This piece closes the top of a drone's camera-turning drive and holds a slip ring at its far end. Landing pushes 4.1 kN sideways from housing to plate.

Datum: the underside of the hub's upper plate, on the turning axis; z runs down, mm.

- The plate is 1.5 thick, with a 62 hole and six M3 holes on a 76 circle, the first at 30°.
- The motor housing, of 6061-T6, starts at z = 4: 82 outside, 70.04 bore with a 0.3 chamfer at its mouth, M3 threads on the same circle.
- An encoder board, 45 outside and 25 inside, lies at z = 5. Its two M2 screws are at radius 18, at 120 and 240°.
- Motor leads rise at radius 25.5, at 30°, in a sleeve 7 across.
- The slip ring is 12.5 across and 20 long, and ends at z = 61. Four leads, up to 2 thick, come down to it.
- Rotating parts with a 17 bore, from z = 30 to 52, surround the centre. They are fitted from below and carry the motor's rotor at z = 12.5 to 26.5; the stator lies at z = 14.5 to 24.5.

The motor's air gap is 0.6. In assembly its magnets must not reach the stator. Twenty a year.

Lid and spindle are one turned piece, so the slip ring runs true to the motor housing without any setting. I use 7075-T6 and accept the chips from 85 mm bar at twenty a year.

A 61.7 mm register enters the upper plate, and a 70 mm one the housing. The first has a 0.5 mm chamfer, so the landing load bears on 61.7 x 1 mm with 66 MPa, far below the 500 MPa or so at which 7075-T6 yields. The second is 1 mm high, of which its own 0.3 mm chamfer and the housing's leave 0.4 mm. There the load makes 4100 / (70 x 0.4) = 146 MPa, still little more than half of the 275 MPa or so at which the housing's 6061-T6 yields. The flange between them is 4 mm thick, with six 3.4 mm holes. The board screws to the floor in two M2 threads, and a 7 mm hole takes the leads' sleeve.

The stem is 16.7 mm across, to guide the rotor into the stator. In the 17 mm bore a 16 mm stem would leave 0.5 mm of play on each side, less than the 0.6 mm air gap, but that helps only while the rotor stays upright. It could tip by 1 mm over the bore's 22 mm, and its upper end lies 17.5 mm above the bore, so that end could move 0.5 + 17.5 / 22 = 1.3 mm, and the magnets would reach the stator. With 16.7 mm the play is 0.15 mm on each side, which is enough to run in. The rotor tips most as it enters the stator: leaving out the chamfers, only 18 mm of the bore is then on the stem, and the rotor's end lies 18 mm above that. It moves 0.15 + 0.3 x 18 / 18 = 0.45 mm at most, and the magnets stay clear.

A 10 mm bore passes the leads. It widens to 12.6 mm over the last 20 mm for the slip ring, where 2.05 mm of wall remains.

The part in FreeCAD (millimetres):

```python
"""Pan spindle."""

import math
import FreeCAD as App
import Part
from FreeCAD import Vector

CLEAR = {2: 2.4, 2.5: 2.9, 3: 3.4, 4: 4.5}  # clearance holes
LEAD_IN = 0.5
SLEEVE_D = 7
HUB_T = 1.5
ENCODER_R = 18
ENCODER_SCREWS = (120, 240)
WIRE_R, WIRE_AT = 25.5, 30  # where the leads leave a lid
PAN_D = 82
PAN_PCD = 76
PAN_LID = 4
PAN_FLOOR = 5
PAN_PILOT = 62
PAN_MOTOR = dict(d=70, stack=10, ends=5, gap_d=51, bore=40, rim=2)  # frameless 70 x 10
PAN_TIP = 61
PAN_BORE = 10
PAN_STEM = 16.7  # guides the rotor into the stator by its 17 bore, and keeps it from tipping against it
SLIP_D = 12.5
SLIP_L = 20


def polar(r, angle, z=0):
    return Vector(r * math.cos(math.radians(angle)), r * math.sin(math.radians(angle)), z)


def circle_of(r, count, start=0):
    return [polar(r, start + k * 360 / count) for k in range(count)]


def section(profile):
    """Half the section of a round piece, from (diameter, z) or (diameter, z, chamfer) corners."""
    points = [Vector(d / 2, 0, z) for d, z in chamfered(profile)]
    return Part.Face(Part.makePolygon(points + points[:1]))


def chamfered(profile):
    points = []
    for k, (d, z, *edge) in enumerate(profile):
        if not edge:
            points.append((d, z))
            continue
        for other in (profile[k - 1], profile[(k + 1) % len(profile)]):
            share = edge[0] / math.hypot((other[0] - d) / 2, other[1] - z)
            points.append((d + (other[0] - d) * share, z + (other[1] - z) * share))
    return points


def hole(d, at):
    return Part.makeCylinder(d / 2, 12, at - Vector(0, 0, 6))


PAN_SCREWS = circle_of(PAN_PCD / 2, 6, 30)
BOARD_SCREWS = [polar(ENCODER_R, a) for a in ENCODER_SCREWS]
PAN_LID_PROFILE = [
    (PAN_BORE, -HUB_T, LEAD_IN), (PAN_PILOT - 0.3, -HUB_T, LEAD_IN), (PAN_PILOT - 0.3, 0), (PAN_D, 0, 0.3), (PAN_D, PAN_LID), (PAN_MOTOR["d"], PAN_LID),
    (PAN_MOTOR["d"], PAN_FLOOR, 0.3), (PAN_STEM, PAN_FLOOR), (PAN_STEM, PAN_TIP, LEAD_IN),
    (SLIP_D + 0.1, PAN_TIP, 0.3), (SLIP_D + 0.1, PAN_TIP - SLIP_L), (PAN_BORE, PAN_TIP - SLIP_L)]
thread = 3

piece = section(PAN_LID_PROFILE).revolve(Vector(0, 0, 0), Vector(0, 0, 1), 360)
holes = [hole(CLEAR[thread], at) for at in PAN_SCREWS]
holes += [hole(2, at) for at in BOARD_SCREWS]  # M2
holes.append(hole(SLEEVE_D, polar(WIRE_R, WIRE_AT)))

result = piece.cut(holes)
Part.show(result)
```
